Under a robot's base, inside its steel pedestal, hang a cable loop and an oil drain plug. Fitters reach them through a hatch in the pedestal's back wall, and this part closes it.
- Datum: the hatch's centre.
- The opening is 560 wide and 300 high, with corners of radius 40.
- The wall has six M6 threads: at −295, 0 and 295 across, 168 above and below the centre.
- One person takes the cover off and holds it in one hand.
- Someone may lean on it with 200 N.
- It keeps out dust and splashes; the room behind holds only cables and may drain.
- 400 a year.

One person has to hold it while turning screws, so weight decides the material. A 630 by 370 sheet of 5052 aluminium, 3 mm thick, weighs 1.9 kg; in steel it would be 5.5.

The sheet laps the opening by 35 all round. That puts the screws on solid wall, 15 or more outside the opening, and leaves at least 17 from each hole's centre to the cover's edge. Under 200 N in the middle it gives about 0.0165 × 200 × 300² / 173,000 = 1.7 mm, which is harmless here.

The six holes are 6.6, so the cover goes on even if the welded wall has pulled a little. Corners of radius 20 spare hands and paint. It is laser cut in one pass and painted; it needs no bend and no gasket.

The model, in CadQuery:

```python
"""Hatch cover."""

import cadquery as cq

CLEAR = {3: 3.4, 4: 4.5, 5: 5.5, 6: 6.6, 8: 9, 10: 11, 12: 13.5, 16: 17.5, 20: 22, 24: 25}  # ISO 273 clearance holes

COVER_T = 3
HATCH_COVER = (630, 370, 20)
HATCH_SCREWS = [(x, y) for x in (-295, 0, 295) for y in (-168, 168)]

width, height, radius = HATCH_COVER

cover = (
    cq.Workplane("XY")
    .box(width, height, COVER_T, centered=(True, True, False))
    .edges("|Z")
    .fillet(radius)
    .faces(">Z")
    .workplane(origin=(0, 0, COVER_T))
    .pushPoints(HATCH_SCREWS)
    .hole(CLEAR[6])
)

result = cover
```
